- Joins one end of a facial roller's handle to the two wire legs of the fork that holds the roller.
- Datum: the handle's axis and the shoulder where its visible part ends, 9.4 mm across. Beyond that the aluminium handle narrows to 8.8 mm at 0.6 mm, then to 8.2 mm at its flat end, 7 mm from the shoulder. The tip is rounded by 1 mm.
- The legs are 2.4 mm stainless 304 wire with 0.4 mm end chamfers, parallel to the axis, 3 mm either side of it. They arrive from the far side.
- Each leg can bring 0.25 N·m of bending. The handle joint sees a 50 N pull.
- It lies under the fingers: at most 12 mm across and 12 mm long.
- Gold-coloured; rinsed daily, with oil and cream about.
- Two per tool, 400,000 a year.

The legs decide this part. Bending presses a wire against the edges of its hole with about 6M/(dL²). In a 1 mm floor that is 6 × 250/(2.4 × 1) = 625 MPa, more than brass can take. In a 3 mm floor, with 2.6 mm of contact above the wire's chamfer, it is 92 MPa. So this is a cup with a 3 mm floor, which also seats the handle.

Brass C260 forms well and takes silver braze and gold plate. A slug is squared and extruded into the cup, and the two holes are then drilled in a jig. They are 2.5 mm, leaving 0.05 mm a side for the braze, with 3.5 mm of metal between them.

The socket copies the handle's taper with 0.05 mm a side for glue. At 10.4 mm outside, the wall is 0.75 to 1.05 mm thick beyond the lip. The whole cup is 10 mm long, with a 0.6 mm radius round the base and 0.3 mm at the rim, so no edge catches the fingers.

The model, in CadQuery:

```python
"""Ferrule. A cup with a thick floor: its base at z = 0, its mouth below."""

import cadquery as cq

HANDLE_END_D = 9.4
SPIGOT_D, SPIGOT_TIP_D = 8.8, 8.2  # tapered, so that air and spare glue pass until it is home
SPIGOT_STEP = 0.6
FERRULE_D, FERRULE_L, FERRULE_R, RIM_R = 10.4, 10, 0.6, 0.3
GLUE_GAP, FLOOR_R = 0.05, 0.3  # a side round the spigot, and the socket's corner
FLOOR_T = 3  # holds the wire roots over its whole thickness, and seats the handle
ROOT_HOLE_D = 2.5  # with a gap for the braze
ROOT_PITCH = 6
SPIGOT_L = FERRULE_L - FLOOR_T
SPIGOT = [(HANDLE_END_D / 2, 0), (SPIGOT_D / 2, SPIGOT_STEP), (SPIGOT_TIP_D / 2, SPIGOT_L)]  # radius, depth in the ferrule

socket = (
    cq.Workplane("XZ")
    .polyline([(0, -FERRULE_L), *[(r + GLUE_GAP, depth - FERRULE_L) for r, depth in SPIGOT], (0, -FLOOR_T)])
    .close()
    .revolve(360, (0, 0, 0), (0, 1, 0))
    .faces(">Z").edges().fillet(FLOOR_R)
)

ferrule = (
    cq.Workplane("XY")
    .circle(FERRULE_D / 2)
    .extrude(-FERRULE_L)
    .faces(">Z").edges().fillet(FERRULE_R)
    .faces("<Z").edges().fillet(RIM_R)
    .cut(socket)
    .faces(">Z").workplane()
    .pushPoints([(-ROOT_PITCH / 2, 0), (ROOT_PITCH / 2, 0)])
    .hole(ROOT_HOLE_D)
)

result = ferrule
```
